This part hangs a lift drive under a carriage. Take the reducer's level axis as datum.

The drive comes on a mount 40 mm thick, which is held by four M16 screws at 65 mm to front and rear and 115 mm above and below the axis. They are 60 mm long, pass through the mount into your part, and their play in the mount sets the backlash. Six screw heads stand out of the mount toward you, within 84 mm of the axis, and a 114 mm output flange passes through your part. The drive slides in level from the mast's side with its pinion already fitted.

Above, 140 mm over the axis, is the underside of a steel shelf that runs from 185 mm in front of the axis to a back plate, whose lower edge is level with it. The moving mast begins 97 mm behind the axis. The rack loads the pinion vertically with up to 30 kN and pushes it forward with up to 11 kN, 90 mm behind the axis and 58 mm out from the mount's face. We make 60 a year.

Because the pinion is already on, a closed ring can't work. The plate is a C whose mouth opens toward the mast. The mouth is 184 mm wide, so it clears the screw heads by 8 mm all round.

I cut it from 25 mm S235 plate, 275 x 275 mm overall, and weld its top edge to the shelf and the back plate. The rear edge stops 90 mm behind the axis, 7 mm short of the mast. The lower front corner is cut off by 80 mm.

The thickness gives the M16 screws 20 mm of thread. For strength, the strip in front of the mouth is 93 mm wide. If the lower screws take half the load, it sees 15 kN at a 228 mm lever, or 3.4 kNm, and 5.5 kN forward at 115 mm, or 0.6 kNm more. That makes about 120 MPa with the direct pull. The pinion's offset adds about 48 MPa of bending at the top edge. S235 this thick yields at 225 MPa.

The threads are cut after welding, through a jig, so they meet the mount's holes. The jig can't true the face that the mount lies on, and welding can tilt it. That face must first be milled true to the carriage, by up to 1 mm; the screws keep their 20 mm of thread.

The model, in build123d:

```python
"""Drive hanger. The origin is on the lift reducer's axis; the mouth opens toward the mast."""

from build123d import *

def flat_bar(w, h):
    return {"type": "rect", "w": w, "h": h}


def row(count, pitch):
    return [(k - (count - 1) / 2) * pitch for k in range(count)]


def grid(xs, ys):
    return [(x, y) for x in xs for y in ys]


def corners(x, y):
    return grid((-x, x), (-y, y))


THICK = 25
BACK_Z = (2360, 3102)
HANGER_FRONT = 25
DRIVE_BLOCK, DRIVE_BLOCK_LENGTH, DRIVE_BLOCK_SCREWS = flat_bar(180, 40), 270, corners(115, 65)  # M16, reached along the motor; their play sets the backlash
REDUCER_D = 180
Z_DRIVE = (-86, 210, 2220)


def span(xs, ys, mode=Mode.ADD):
    """A rectangle from edge to edge."""
    with Locations((xs[0], ys[0])):
        Rectangle(xs[1] - xs[0], ys[1] - ys[0], align=Align.MIN, mode=mode)


def holes(d, places, depth=None):
    with Locations(*places):
        Hole(d / 2, depth)


rear, mouth = DRIVE_BLOCK["w"] / 2, REDUCER_D + 4
with BuildPart() as plate:
    with BuildSketch() as outline:
        span((HANGER_FRONT - Z_DRIVE[1], rear), (-DRIVE_BLOCK_LENGTH / 2, BACK_Z[0] - Z_DRIVE[2]))
        chamfer(outline.vertices().group_by(Axis.X)[0].sort_by(Axis.Y)[0], 80)
        Circle(mouth / 2, mode=Mode.SUBTRACT)
        span((0, rear), row(2, mouth), Mode.SUBTRACT)
    extrude(amount=THICK)
    holes(16, [(y, x) for x, y in DRIVE_BLOCK_SCREWS])

result = plate.part
```
